- Corner upright of the guard frame round a case sealer; a sliding door closes against it.
- It stands between two horizontal rails of 50 mm square tube, 997 mm apart, one above the other.
- Door switch: a threaded M12 × 1 barrel 50 mm long, at mid-height, lying along the door's travel. Its sensing face must be flush with the post's door side.
- The switch must be in line with the door, which closes 11 mm to one side of the post's centreline. At the other end of the same opening it is 11 mm to the opposite side.
- Load: people lean on the frame; allow 300 N sideways at the top of one post.
- Four a machine, 800 a year.

The post continues the rails, so I use the same size of tube: 50 × 50 × 2.5 mm in S235, sawn square to 997 mm, welded in and powder coated.

Taken as a plain cantilever, 300 N at the top gives 300 N·m at the foot. The tube's section modulus is about 6,780 mm³, so the stress is 44 MPa, and the welded top rail will lower it.

The switch needs no bracket. A hole goes through both walls at mid-height, 11 mm off centre, and is tapped M12 × 1. Each wall holds only two and a half threads, but the barrel is as long as the post is wide, so it is held at both ends and its face can be set flush. The walls are 45 mm apart inside, so an ordinary tap leaves the first before it reaches the second. Both must be tapped in one pass, with the machine's feed locked to its spindle, or the two threads will be out of step and the barrel will jam. The thread is masked from the powder.

With the hole at mid-height, the same post turned round suits the other end of the opening.

The model, in OpenSCAD:

```openscad
// Guard post.

$fn = 96;

GUARD = 50;
GUARD_ZS = [680, 1727];
GUARD_WALL = 2.5;
OPENING_H = GUARD_ZS[1] - GUARD_ZS[0] - GUARD;
DOOR_Y = 11;

module rounded_rect(w, h, r) {
    offset(r = r) square([w - 2 * r, h - 2 * r], center = true);
}

module tube(w, h, wall, length) {
    linear_extrude(height = length, center = true)
        difference() {
            rounded_rect(w, h, 2 * wall);
            rounded_rect(w - 2 * wall, h - 2 * wall, wall);
        }
}

module hole() {
    translate([0, -DOOR_Y, 0])
        rotate([0, 90, 0])
            cylinder(d = 12, h = 2 * GUARD, center = true);
}

difference() {
    tube(GUARD, GUARD, GUARD_WALL, OPENING_H);
    hole();
}
```
